To open a small steel latch, the user pushes this piece sideways with a wet fingertip. It sits in the latch's flat foot, which is 1.2 mm thick and has a 3.1 mm hole 19.4 mm from the latch's pivot. With the foot's underside as datum, the finger comes from below, and the table on which the appliance stands is 18 mm down. The push can reach 35 N. The piece must never work loose or cut a finger, and it is washed at 70 °C with the rest. Each appliance has four latches, so the yearly number is 120,000.

A fingertip needs a smooth post, and the thin foot offers only a hole to hold it. I make the post 4.5 mm across and 7 mm long, which leaves 11 mm to the table, with its end rounded by 0.5 mm.

A thinner tail goes through the hole and is staked over into a head 4.5 mm across and 1 mm high, so the foot is gripped between shoulder and head. The weakest section is the 3.1 mm neck. With the full push right at the tip, 35 N x 7 mm / 2.9 mm³ is about 85 MPa, which 304 stainless takes easily.

Cold heading from wire suits 120,000 a year and wastes almost no steel. Tumbling then takes off any sharp edge.

The part in CadQuery (millimetres):

```python
"""Peg."""

import cadquery as cq

LATCH_T = 1.2
PEG_D = 4.5
PEG_L = 7
PEG_EDGE = 0.5
PEG_HOLE = 3.1
PEG_HEAD = 1

result = (
    cq.Workplane("XY", origin=(0, 0, -PEG_L))
    .circle(PEG_D / 2)
    .extrude(PEG_L)
    .faces(">Z")
    .workplane()
    .circle(PEG_HOLE / 2)
    .extrude(LATCH_T)
    .faces(">Z")
    .workplane()
    .circle(PEG_D / 2)
    .extrude(PEG_HEAD)  # staked head
    .faces("<Z or >Z")
    .edges()
    .fillet(PEG_EDGE)
)
```
